- Job: takes the knocks under a quadcopter's nose when it lands on uneven ground.
- Lies flat against the underside of the 3 mm floor plate, whose nose edge is 78 mm wide. Datum: the middle of that edge.
- Two posts stand on the floor, 16.5 mm behind the edge and 30 mm to each side. They are tapped M3, 9 mm deep, and open downward through the floor.
- A camera's back dips into an opening in the floor, 30 mm wide, from 17.5 to 38 mm behind the edge. Keep it clear.
- Load: half the weight of an 11 kg craft, 54 N, on gravel.
- 2,000 a year.

Gravel should wear a cheap loose piece and not the floor of the body. This is a flat skid of phenolic laminate, routed from 2.5 mm sheet.

It is a shallow U, 76 mm wide. The cross bar covers the first 13 mm behind the nose edge and stops 4.5 mm short of the camera's opening. Two ears run back to 22.5 mm, beside the opening, and carry the 3.2 mm holes for the post screws. The skid thus shares the posts' own screws and needs no others. A 12 mm screw through 2.5 mm of skid and 3 mm of floor leaves 6.5 mm in the thread.

The button heads stand 1.65 mm below the skid, so they may meet a stone first. They are cheap to replace as well.

CAD program (FreeCAD, mm):

```python
"""Front lip, the skid under the nose. The middle of the floor's nose edge is at (0, -209), +y points to the tail, and the floor lies on the top face, z = 2.5."""

import math

import FreeCAD as App
import Part
from FreeCAD import Vector

M3_CLEAR = 3.2
NOSE_POST = (30, -192.5)
FRONT_LIP_T = 2.5
FRONT_LIP_OUTLINE = [(22, -196, 6), (26, -186.5, 3), (36.5, -186.5, 3), (38, -209, 6)]


def pair(x, y):
    return [(x, y), (-x, y)]


def both_sides(half):
    return half + [(-x, *rest) for x, *rest in half[::-1] if x]


def rounded(points):
    """A polygon from (x, y, corner radius)."""
    corners = [Vector(x, y, 0) for x, y, r in points]
    arcs = []
    for i, corner in enumerate(corners):
        r = points[i][2]
        back = (corners[i - 1] - corner).normalize()
        ahead = (corners[(i + 1) % len(corners)] - corner).normalize()
        half_angle = back.getAngle(ahead) / 2
        length = r / math.tan(half_angle)
        middle = corner + (back + ahead).normalize() * (r / math.sin(half_angle) - r)
        arcs.append((corner + back * length, middle, corner + ahead * length))

    edges = []
    for i, (start, middle, end) in enumerate(arcs):
        edges.append(Part.Arc(start, middle, end).toShape())
        edges.append(Part.LineSegment(end, arcs[(i + 1) % len(arcs)][0]).toShape())
    return Part.Face(Part.Wire(edges))


def prism(points, height):
    """Extrudes a rounded polygon upward."""
    return rounded(points).extrude(Vector(0, 0, height))


def holes(places, d):
    return [Part.makeCylinder(d / 2, 200, Vector(x, y, -100)) for x, y in places]


lip = prism(both_sides(FRONT_LIP_OUTLINE), FRONT_LIP_T)
lip = lip.cut(holes(pair(*NOSE_POST), M3_CLEAR))

result = lip
Part.show(result)
```
